Please design the hard centre of a small transport wheel. The wheel only turns when someone tips up a weight bench and rolls it to another corner of the room.

All sizes are from the axle's axis and the wheel's middle plane. The wheel turns on a plated steel bush, 15 mm in diameter and 24 mm long, fixed between two flat steel lugs that may stand up to 24.4 mm apart. It should have 0.5 to 2 mm of side play and no other bearing. A soft tyre, 56 mm across and 20 mm wide, will be moulded round your part. It needs 4 to 5 mm of depth under the tread and a rim whose sides it can grip.

Each wheel carries up to 85 N, with knocks at door sills. Damp garages are likely. Yearly quantity 40,000.

Polypropylene runs on a steel bush without grease, doesn't mind damp and is cheap to injection mould at 40,000 a year. At 85 N on a bearing of 15 x 23 mm the pressure is only 0.25 MPa.

The hub is 23 mm long, which gives 1 mm of play against the bush's 24 mm and 1.4 mm at the widest lug spacing. Its bore is 15.4 mm in the middle and opens slightly toward both ends.

The rim is 47 mm across, leaving 4.5 mm for the tread, and 14 mm wide, leaving 3 mm of tyre on each side to hold it. A 2.5 mm web joins rim and hub, with 1 mm fillets. The hub's wall is 2.8 mm and the rim's 3.5 mm, close enough to cool evenly.

The section is the same on both sides of the middle plane, where the mould parts. Faces along the pull have 1 degree of draft, the bore half a degree.

The part in OpenSCAD (millimetres):

```openscad
// Wheel core.

$fn = 96;

RECESS_D = 40;
HUB_D = 21;  // runs on the bush
HUB_L = 23;
HUB_BORE = 15.4;
WEB_T = 2.5;
WEB_FILLET = 1;
CORE_D = 47;  // the core's rim lies inside the tyre
CORE_W = 14;
DRAFT = 1;
BORE_DRAFT = 0.5;

hub = HUB_L / 2 * tan(DRAFT);
rim = CORE_W / 2 * tan(DRAFT);
bore = HUB_L / 2 * tan(BORE_DRAFT);

module half_profile() {
    polygon([
        [HUB_BORE / 2, 0],
        [CORE_D / 2, 0],
        [CORE_D / 2 - rim, CORE_W / 2],
        [RECESS_D / 2, CORE_W / 2],
        [RECESS_D / 2 - rim, WEB_T / 2],
        [HUB_D / 2, WEB_T / 2],
        [HUB_D / 2 - hub, HUB_L / 2],
        [HUB_BORE / 2 + bore, HUB_L / 2],
    ]);
}

module core() {
    rotate_extrude()
        offset(r = -WEB_FILLET) offset(delta = WEB_FILLET)
            union() {
                half_profile();
                mirror([0, 1, 0]) half_profile();
            }
}

core();
```
